Please design the housing of the drive that turns a humanoid robot's waist and thighs. We need 150 a year, for dry indoor use.

Depths count back from the front face. At the front it centres in an 83 mm bore, 8 mm deep. Inside, on one axis:

- lip seal 70 x 78 x 5, from 4 in front to 1 behind
- output bearing, 86 outside, 4 to 12
- ring gear, 113, 12 to 29
- stator, 114, 30 to 48, keyed by a 2 mm dowel at 285°, depth 45
- end shield, 115, from 49, held by three M3 countersunk screws at 45, 135 and 255°, depth 52.6

Eight M5 screws on a 102 circle draw the ring gear forward, and it must pinch the bearing. A 6 mm dowel sits at 90°, midway between two.

At the thigh the housing hangs by its rear, at depth 57, from six M4 screws on a 125 circle, the first at 90°. The land there is 116 to 138 in diameter. It carries 120 N m of twist and 280 N m of bending.

Everything inside is concentric and opens toward the rear, so I turn a 7075 cup and bore all seats from one side. The steps grow from 86 to 113, 114 and 115 mm, and each unit slides past the next one's seat.

The bearing seat is 7.98 mm deep for an 8 mm bearing. The bearing stands 0.02 mm out, so the ring gear pinches it before landing on the housing. A 1 mm lip at the nose stops the seal.

The drum is 120 mm outside, which leaves walls of 3.5 to 2.5 mm. The rear screws lie outside that, on 125 mm. A full drum of 133 mm would reach them but add about 0.4 kg. I mill twelve ribs of 4 mm radius instead and tap every second one M4, 11 mm deep. In bending, the worst screw pulls 280 / (3 x 0.0625) = 1.5 kN, which that depth of thread holds in 7075.

The part in CadQuery (millimetres):

```python
"""Yaw drive housing."""

import math
import cadquery as cq

SEAT = 0.02
RING_FIT = 0.01  # interference on diameter of the drives' bearing rings, as k5 and N6 give it; shoulders and collars hold them along the axis
SLIP = 0.03
LEAD_IN, NIP = 0.5, 0.02  # NIP: an output bearing stands so far out of its seats; the screws pinch its rings and then draw the reducer home, metal to metal
PITCH = {2.5: 0.45, 3: 0.5, 4: 0.7, 5: 0.8, 6: 1.0, 8: 1.25, 10: 1.5}
CLEARANCE = {2.5: 2.9, 3: 3.4, 4: 4.5, 5: 5.5, 6: 6.6, 8: 9.0}

# The housing's front face is z = 0, the output points to +z, and the wires leave toward +y.
DRUM = 120
MOUNT = (8, 102, 5)  # screws into the ring gear: count, circle, thread
ROLLER = (70, 86, 8)  # crossed-roller bearing: bore, outside, width
SEAL = (70, 78, 5)  # stock lip seal of the slim G series: shaft, outside, width
PILOT = 83  # the nose that holds the seal and centres the drive in its link
GEAR = 17  # length of the reducer
MOTOR = 18  # length of the stator

BEARING_Z = -4
SEAL_Z = -1
SHIELD_SCREWS = (45, 135, 255)
HOUSING_DOWEL = 6  # clocks ring gear, housing and link
STATOR_KEY = (2, 4, 285)  # a dowel through the wall into the stator's keyway: diameter, length, degrees round the rim
RIBS, RIB_CIRCLE, RIB_D = 12, 125, 8  # the ribs round the yaw drive; every second one is tapped M4 from behind

ring_d = DRUM - 7
stator_d = DRUM - 6
shield_d = DRUM - 5
wall_z = BEARING_Z - ROLLER[2]
gear_z = wall_z - GEAR
motor_z = gear_z - 1 - MOTOR
end_z = motor_z - 9


def polar(radius, degrees):
    return cq.Vector(radius * math.cos(math.radians(degrees)), radius * math.sin(math.radians(degrees)))


def lobed(plane, radius, angles, circle, lobe, blend):
    """A disc with a round lobe at each angle, blended into its rim."""
    centre = circle / 2
    reach = radius + blend
    spread = math.degrees(math.acos((reach ** 2 + centre ** 2 - (lobe + blend) ** 2) / (2 * reach * centre)))
    step = 360 / len(angles)
    sketch = plane.moveTo(*polar(radius, angles[0] - spread).toTuple()[:2])
    for angle in angles:
        middle, flanks, bends = polar(centre, angle), [], []
        for turn in (angle - spread, angle + spread):
            pivot, rim = polar(reach, turn), polar(radius, turn)
            flanks.append(middle + (pivot - middle).normalized() * lobe)
            bends.append(pivot + (rim + flanks[-1] - pivot * 2).normalized() * blend)
        arcs = [
            (bends[0], flanks[0]),
            (polar(centre + lobe, angle), flanks[1]),
            (bends[1], polar(radius, angle + spread)),
            (polar(radius, angle + step / 2), polar(radius, angle + step - spread)),
        ]
        for through, end in arcs:
            sketch = sketch.threePointArc((through.x, through.y), (end.x, end.y))
    return sketch.close()


def spin(corners):
    """Revolves a profile of (radius, height) about the z axis."""
    return cq.Workplane("XZ").polyline(corners).close().revolve(360, (0, 0), (0, 1))


def on_rim(degrees, z):
    """A workplane that touches the drum's rim and faces outward."""
    x, y, _ = polar(DRUM / 2, degrees).toTuple()
    return cq.Workplane(cq.Plane(origin=(x, y, z), xDir=(0, 0, 1), normal=(x, y, 0)))


r, pilot, seat, wall = DRUM / 2, (PILOT - SLIP) / 2, (ROLLER[1] - RING_FIT) / 2, wall_z + NIP
seal, nose = SEAL[1] / 2, SEAL_Z + SEAL[2] + 1

part = lobed(
    cq.Workplane("XY", origin=(0, 0, end_z)), r, range(0, 360, 360 // RIBS), RIB_CIRCLE, RIB_D / 2, 6.5
).extrude(-end_z)
part = part.union(spin([(0, 0), (pilot, 0), (pilot, nose - 0.4), (pilot - 0.4, nose), (0, nose)]))
part = part.cut(spin([
    (0, nose), (seal - 2, nose), (seal - 2, nose - 1), (seal, nose - 1), (seal, BEARING_Z + 1.5), (seal + LEAD_IN, BEARING_Z), (seat, BEARING_Z),
    (seat, wall + LEAD_IN), (seat + LEAD_IN, wall), (ring_d / 2, wall),
    (ring_d / 2, gear_z - 1), (stator_d / 2, gear_z - 1), (stator_d / 2, motor_z - 1), (shield_d / 2, motor_z - 1),
    (shield_d / 2, end_z + LEAD_IN), (shield_d / 2 + LEAD_IN, end_z), (0, end_z),
]))

# mounting screws and the housing dowel
front = cq.Workplane("XY")
part = (
    part.copyWorkplane(front)
    .polarArray(MOUNT[1] / 2, 90 + 180 / MOUNT[0], 360, MOUNT[0])
    .hole(CLEARANCE[MOUNT[2]], -wall)
)
part = part.copyWorkplane(front).pushPoints([(0, MOUNT[1] / 2)]).hole(HOUSING_DOWEL - SEAT, -wall)

# stator key and end shield screws, through the rim
part = part.copyWorkplane(on_rim(STATOR_KEY[2], motor_z + 3)).hole(STATOR_KEY[0] - SEAT, STATOR_KEY[1])
for angle in SHIELD_SCREWS:
    part = part.copyWorkplane(on_rim(angle, motor_z - 4.6)).cskHole(3.4, 6.8, 90, 3)

# blind threads, with three pitches of core hole and the drill's point under them
thread, depth = 4, 11
core, floor = (thread - PITCH[thread]) / 2, end_z + depth + 3 * PITCH[thread]
tap = spin([
    (0, end_z), (thread / 2, end_z), (thread / 2, end_z + depth), (core, end_z + depth), (core, floor), (0, floor + 0.6 * core),
]).val()
part = part.cut(
    cq.Workplane("XY")
    .polarArray(RIB_CIRCLE / 2, 90, 360, RIBS // 2)
    .eachpoint(lambda at: tap.moved(at), True)
)

result = part
```
